- This white panel fills the oval in a robot's flank and continues the cup's glossy surface.
- Heights are from the table, distances from the cup's vertical axis.
- Surface to continue: radius 56.4 mm at 40 high, 60.3 at 61.5, 61.9 at 82.
- A black frame surrounds it: oval window 33 × 38 mm, centred 61.5 high. The frame's closed back lies 2.3 mm under the outer surface.
- That back has two 2.6 mm holes, 7 mm either side of centre and 58 high, with flat seats on the inside 54.6 mm from the axis.
- The panel goes in from outside. No fastener may show.
- It may stand out from the cup by 5 mm at most.
- Hands press it inward with up to 50 N. Indoor use.
- Two per robot, 100,000 a year.

Since no fastener may show, the panel carries its own. Two 2.4 mm pins run through the frame's holes and stand 3.6 mm beyond the seats. Heat forms each tail into a 4.2 mm head about 1.2 mm thick. ABS stakes well, takes the same gloss as the cup and is moulded with the pins in one shot.

On a plain back the pins would sink and show in the gloss: they are 2.4 mm thick on a 2.3 mm wall, where about 1.4 mm (60% of the wall) is the limit. So the panel's back has a groove round each pin's foot, 1 mm wide and 0.7 mm deep. That leaves 1.6 mm of wall there, and the largest ball that fits in the junction shrinks from 2.9 to 2.5 mm, the same as under a 1.4 mm pin.

The outline is 32.7 × 37.7 mm, which leaves 0.15 mm all round in the window. The panel is 2.3 mm thick, so it rests on the frame's back and ends flush outside. An inward push then goes straight into the frame, and the stakes only keep the panel from falling out.

Near the top a half-dome nub stands about 3.2 mm out of the surface. It is hollowed from behind to a 2 mm wall, because a solid lump would sink and show in the gloss.

The model, in CadQuery:

```python
"""Flank panel, as it is after staking; with staked = False it has the straight pins that are moulded."""

import cadquery as cq

SHELL = 2.2  # wall of the outer shells
WALL = 2  # wall of the inner mouldings
PLAY = 0.15
BOND = 0.1  # adhesive film
WIDTH = 125
CUP_CURVE = ((17, 0), (62, 0), (62, 71), (WIDTH / 2, 106))
FLANK_W = 38
FLANK_H = 43
FLANK_Z = 61.5
FLANK_BORDER = 2.5
NUB_R, NUB_TIP, NUB_Z, NUB_UNDER = 14, 64.6, 73, 71.5
STAKES, STAKE_X, STAKE_D, STAKE_HEAD, STAKE_TAIL = [(-7, 58), (7, 58)], 54.6, 2.4, 4.2, 3.6
GROOVE_W, GROOVE_DEPTH = 1, 0.7  # round each pin's foot, against sink marks in the gloss


def posts(points, d, tip, root):
    """Round posts along X, d across."""
    return cq.Workplane("YZ", origin=(tip, 0, 0)).pushPoints(points).circle(d / 2).extrude(root - tip)


def skin(curve, inset=0):
    """The cup's outer body, or the body that lies an even inset inside it."""
    profile = cq.Workplane(cq.Plane(origin=(0, 0, 0), xDir=(-1, 1, 0), normal=(1, 1, 0)))
    if inset:
        line = cq.Edge.makeBezier([cq.Vector(x, y, 0) for x, y in curve])
        points = []
        for k in range(17):
            p, t = line.positionAt(k / 16), line.tangentAt(k / 16)
            points.append((p.x - t.y * inset, p.y + t.x * inset))
        ends = [line.tangentAt(u).toTuple() for u in (0, 1)]
        profile = profile.spline(points, tangents=ends, scale=False)
    else:
        points = curve
        profile = profile.bezier(points)
    return (
        profile.lineTo(0, points[-1][1])
        .lineTo(0, points[0][1])
        .close()
        .revolve(360, (0, 0, 0), (0, 1, 0))
    )


def flank_oval(grow=0):
    return (
        cq.Workplane("YZ", origin=(WIDTH / 3, 0, FLANK_Z))
        .ellipse(FLANK_W / 2 + grow, FLANK_H / 2 + grow)
        .extrude(WIDTH / 3)
    )


def nub(inset=0):
    """The half dome at the top of a flank panel, or the hollow behind it."""
    above = (
        cq.Workplane("XY", origin=(WIDTH / 2, 0, NUB_UNDER + inset))
        .transformed(rotate=(0, -4, 0))
        .box(WIDTH, WIDTH, WIDTH, centered=(True, True, False))
    )
    return (
        cq.Workplane("XY")
        .sphere(NUB_R - inset)
        .rotate((0, 0, 0), (0, 0, 1), 180)
        .translate((NUB_TIP - NUB_R, 0, NUB_Z))
        .intersect(above)
    )


staked = True

outline = flank_oval(-FLANK_BORDER - PLAY)
head_t = STAKE_TAIL * (STAKE_D / STAKE_HEAD) ** 2
# their floor follows the outer surface; the pins are added after the cut
grooves = posts(STAKES, STAKE_D + 2 * GROOVE_W, STAKE_X, STAKE_X + 4).intersect(
    skin(CUP_CURVE, SHELL + BOND - GROOVE_DEPTH)
)
panel = (
    skin(CUP_CURVE)
    .union(nub())
    .intersect(outline)
    .cut(skin(CUP_CURVE, SHELL + BOND))
    .cut(nub(WALL))
    .cut(grooves)
    .union(posts(STAKES, STAKE_D, STAKE_X - (0 if staked else STAKE_TAIL), STAKE_X + 4))
)
if staked:
    panel = panel.union(posts(STAKES, STAKE_HEAD, STAKE_X, STAKE_X - head_t))

result = panel
```
